Fixed part of a small brushless motor whose outside turns, for a racing drone. Datum: the face that stands on the arm, on the motor's axis. Sizes in mm.
- Four M2 x 4 screws come up through the 2 mm arm, on a 9 mm circle.
- Two ball bearings, 2 x 5 x 2.5. The lower starts at z = 0 and the upper ends at z = 9.
- Stator: bore 6.24, 4 high, its underside at z = 4.2. Its windings hang down to z = 3.1.
- The rotor pulls up with 2.4 N through the lower bearing; crashes push down through the upper one.
- Torque up to 21 mN m, speed 36,000 rpm.
- Outdoors, damp.
- Every gram counts: four fly on each craft.
- 8,000 a year.

Round seats on one axis make this a lathe part; the foot is milled afterwards. Aluminium 7075-T6 is light and strong enough for M2 threads in a foot only 2.4 mm thick, of which the screws use 2 mm. That thickness also leaves 0.7 mm under the windings.

The tube is 6.2 mm outside, so the stator slides on with room for adhesive, and a 6.8 mm step stops it at z = 4.2. Each end has a bearing seat of 4.99 mm, a light press. Between them the bore narrows to 4 mm. Its two shoulders take the loads: the propeller's pull seats the lower bearing against one, and a crash seats the upper bearing against the other.

The foot is a cross of 4 mm lobes round the screw holes on an 8.4 mm hub, with nothing between them to carry. Anodising keeps off corrosion.

CAD program (CadQuery, mm):

```python
"""Motor base."""

import math
import cadquery as cq

M2 = 2
FOOT_PCD = 9  # 1404 motor foot, 4 x M2
FOOT_T, FOOT_LOBE_D, FOOT_HUB_D, FOOT_BLEND = 2.4, 4, 8.4, 1.1
TUBE_D, TUBE_TOP, TUBE_BORE, TUBE_STEP_D = 6.2, 9, 4, 6.8
BEARING_D = 5
BEARING_W = 2.5
BEARING_SEAT = BEARING_D - 0.01  # 5 N7
STATOR_Z = 4.2
BREAK = 0.15


def motor_holes():
    return cq.Workplane("XY").polarArray(FOOT_PCD / 2, 45, 360, 4).circle(M2 / 2).extrude(FOOT_T)


def revolved(profile):
    """A solid turned about z from (radius, z) points."""
    return cq.Workplane("XZ").polyline(profile).close().revolve(360, (0, 0, 0), (0, 1, 0))


def in_hub_corner(edge):
    c = edge.Center()
    return abs(math.hypot(c.x, c.y) - FOOT_HUB_D / 2) < 0.01 and abs(c.x * c.y) > 1


def foot():
    body = cq.Workplane("XY").circle(FOOT_HUB_D / 2).extrude(FOOT_T)
    for angle in (45, -45):
        body = body.union(cq.Workplane("XY").slot2D(FOOT_PCD + FOOT_LOBE_D, FOOT_LOBE_D, angle).extrude(FOOT_T))
    return body.edges("|Z").filter(in_hub_corner).fillet(FOOT_BLEND)


seat, bore, tube = BEARING_SEAT / 2, TUBE_BORE / 2, TUBE_D / 2
result = (
    foot()
    .union(revolved([(0, FOOT_T), (TUBE_STEP_D / 2, FOOT_T), (TUBE_STEP_D / 2, STATOR_Z), (tube, STATOR_Z), (tube, TUBE_TOP - BREAK), (tube - BREAK, TUBE_TOP), (0, TUBE_TOP)]))
    .cut(revolved([(0, 0), (seat + BREAK, 0), (seat, BREAK), (seat, BEARING_W), (bore, BEARING_W), (bore, TUBE_TOP - BEARING_W), (seat, TUBE_TOP - BEARING_W),
                   (seat, TUBE_TOP - BREAK), (seat + BREAK, TUBE_TOP), (0, TUBE_TOP)]))
    .cut(motor_holes())
)
```
